Function: close the rear of a bedside table's drawer, hold its two sides the right distance apart and support the rear edge of its floor.

Requirements, with heights from the lower edge:

- The sides are 15 mm thick. Over them the drawer must measure 443.8 mm, because the ball slides outside allow only 0.4 mm either way on each side.
- Each side is fixed by two 3.5 x 40 mm screws that pass through it into this part's ends, 36 and 92 mm up, at mid-thickness.
- Finished height 120 mm, including 1 mm edging on top.
- The floor panel is 4 mm thick, centred about 14 mm up. It enters the front face by 5.5 mm.
- The floor's rear edge may press down with 50 N.
- Room along the drawer: 15 mm.
- Used indoors in the dry; 2,000 pieces a year.

Length is the size that matters: 443.8 less two 15 mm sides gives 413.8 mm, and the slides depend on it. The part is sawn from 15 mm faced MDF, the same board as the sides, to 119 mm high plus the edging.

The screws enter sawn edges, where MDF splits easily. Each has a 2.5 mm pilot, 27 mm deep, for the 25 mm of screw that gets there, bored in a jig at mid-thickness. The lower pilot is 22 mm above the groove's centre, so the two do not weaken each other.

The groove is 4.5 mm wide and 6 mm deep, which leaves 0.5 mm of play in both directions for the floor and 9 mm of board behind it. It runs from end to end, so the router cuts it straight through and the floor's square corners need no trimming.

CAD program (FreeCAD, mm):

```python
"""Drawer back. The origin is 60 mm above the lower edge, at mid-thickness; the drawer's front is toward +x."""

import FreeCAD as App
import Part
from FreeCAD import Vector

BOTH = (-1, 1)
SIZE = 500
BOARD, BAND = 15, 1
INSIDE = SIZE - 2 * BOARD
SCREW_L = 40
PILOT = 2.5
EDGE_DEEP = SCREW_L - BOARD + 2
SLIDE_T = 12.7
SLIDE_PLAY = 0.4  # such a slide takes a gap of 12.7 to 13.5, which its spring tabs bridge
DRAWER_H = 120
DRAWER_W = INSIDE - 2 * (SLIDE_T + SLIDE_PLAY)
DRAWER_INSIDE = DRAWER_W - 2 * BOARD
DRAWER_SCREW_Z = (-24, 32)
BASE_Z = -46
GROOVE_W = 4.5
GROOVE_DEEP = 6

back = Part.makeBox(
    BOARD, DRAWER_INSIDE, DRAWER_H - BAND, Vector(-BOARD / 2, -DRAWER_INSIDE / 2, -DRAWER_H / 2)
)
groove = Part.makeBox(
    GROOVE_DEEP,
    DRAWER_INSIDE,
    GROOVE_W,
    Vector(BOARD / 2 - GROOVE_DEEP, -DRAWER_INSIDE / 2, BASE_Z - GROOVE_W / 2),
)
back = back.cut(groove)

for s in BOTH:
    for z in DRAWER_SCREW_Z:
        pilot = Part.makeCylinder(
            PILOT / 2, EDGE_DEEP, Vector(0, s * DRAWER_INSIDE / 2, z), Vector(0, -s, 0)
        )
        back = back.cut(pilot)

result = back
Part.show(result)
```
